A small brushed motor drives a propeller through one pair of spur gears. This is the gear on the motor.

Heights are in mm above the motor's mounting face.

- Mating gear: acetal, 48 teeth, module 0.3, 20° pressure angle, profile shift −0.25, face from 1.2 to 3.2, teeth thinned by 0.045 for backlash, centres 8.85.
- Motor shaft: 1.0 diameter, knurled, ending at 4.0. The motor's nose stands up to 0.5, and a fixed wall lies at 4.3.
- Torque up to 1.4 N mm; up to 50,000 rpm unloaded.
- Centres may be out by 0.1 either way.
- Runs dry and unsealed, and should be quiet.
- 1.2 million a year, four to an aircraft.

Centres of 8.85 mm at module 0.3 make 59 teeth in all, so this gear has 11 and the reduction is 4.36 to 1.

So few teeth would be undercut at the root. A profile shift of +0.25 reduces that and balances the mate's −0.25, so the centres stay standard. The teeth are thinned by 0.045 mm for backlash. With the mate's 0.045 that makes 0.09 mm, of which centres 0.1 mm too close take up 2 × 0.1 × tan 20° = 0.073 mm.

At 1.4 N mm the tooth force is only 1.4 / 1.65 = 0.85 N, so plastic will do. I choose injection moulded PA6: it runs dry against acetal with less wear and noise than acetal on itself, and 1.2 million pieces rule out cutting teeth.

The bore is 0.95 mm, a press fit on the knurl, with a lead-in at its lower end. About 0.85 mm of wall remains between bore and tooth root.

The gear is 3 mm high, from 0.7 to 3.7. It clears the motor's nose by 0.2 mm and overlaps its mate by 0.5 mm at each end, so a small error in pressing depth costs no face width.

CAD program (build123d, mm):

```python
"""Pinion."""

import math
from build123d import *

LEAD_IN = 0.3
MOTOR_SHAFT = 1.0
MODULE = 0.3
PINION_TEETH = 11
SHIFT = 0.25
BACKLASH = 0.045
PINION_Z = 0.7
PINION_H = 3


def polar(r, degrees):
    return r * math.cos(math.radians(degrees)), r * math.sin(math.radians(degrees))


def turned(*profile):
    """A solid of revolution about z, from (radius, z) corners."""
    with BuildPart() as body:
        with BuildSketch(Plane.XZ):
            Polygon(*profile, align=None)
        revolve(axis=Axis.Z)
    return body.part


def bore(d, mouth, floor, lead=LEAD_IN):
    """A straight seat or pilot hole with a lead-in at its mouth."""
    return turned((0, mouth), (d / 2 + lead, mouth), (d / 2, mouth + math.copysign(lead, floor - mouth)), (d / 2, floor), (0, floor))


def toothed(teeth, shift, addendum):
    """Involute spur teeth, 20 degrees, that still mesh with the centres 0.1 off either way; the first tooth points to +x."""
    pitch, pressure = MODULE * teeth / 2, math.radians(20)
    base, root, tip = pitch * math.cos(pressure), pitch - MODULE * (1.35 - shift), pitch + MODULE * (addendum + shift)

    def flank(r, way, turn):
        roll = math.acos(min(base / r, 1))
        half = (MODULE * (math.pi / 2 + 2 * shift * math.tan(pressure)) - BACKLASH) / (2 * pitch) + math.tan(pressure) - pressure - math.tan(roll) + roll
        return polar(r, turn + way * math.degrees(half))

    foot, edges = max(base, root), []
    for turn in (360 * k / teeth for k in range(teeth)):
        for way in (-1, 1):
            edges.append(Edge.make_three_point_arc(*(flank(r, way, turn) for r in (foot, (foot + tip) / 2, tip))))
            if foot > root:
                edges.append(Edge.make_line(flank(root, way, turn), flank(foot, way, turn)))
        edges += [Edge.make_line(flank(tip, -1, turn), flank(tip, 1, turn)), Edge.make_line(flank(root, 1, turn), flank(root, -1, turn + 360 / teeth))]
    return Face(Wire(edges))


with BuildPart() as pinion:
    extrude(Pos(0, 0, PINION_Z) * toothed(PINION_TEETH, SHIFT, 0.85), PINION_H, dir=(0, 0, 1))
    add(bore(MOTOR_SHAFT - 0.05, PINION_Z, PINION_Z + PINION_H, 0.2), mode=Mode.SUBTRACT)

result = pinion.part
```
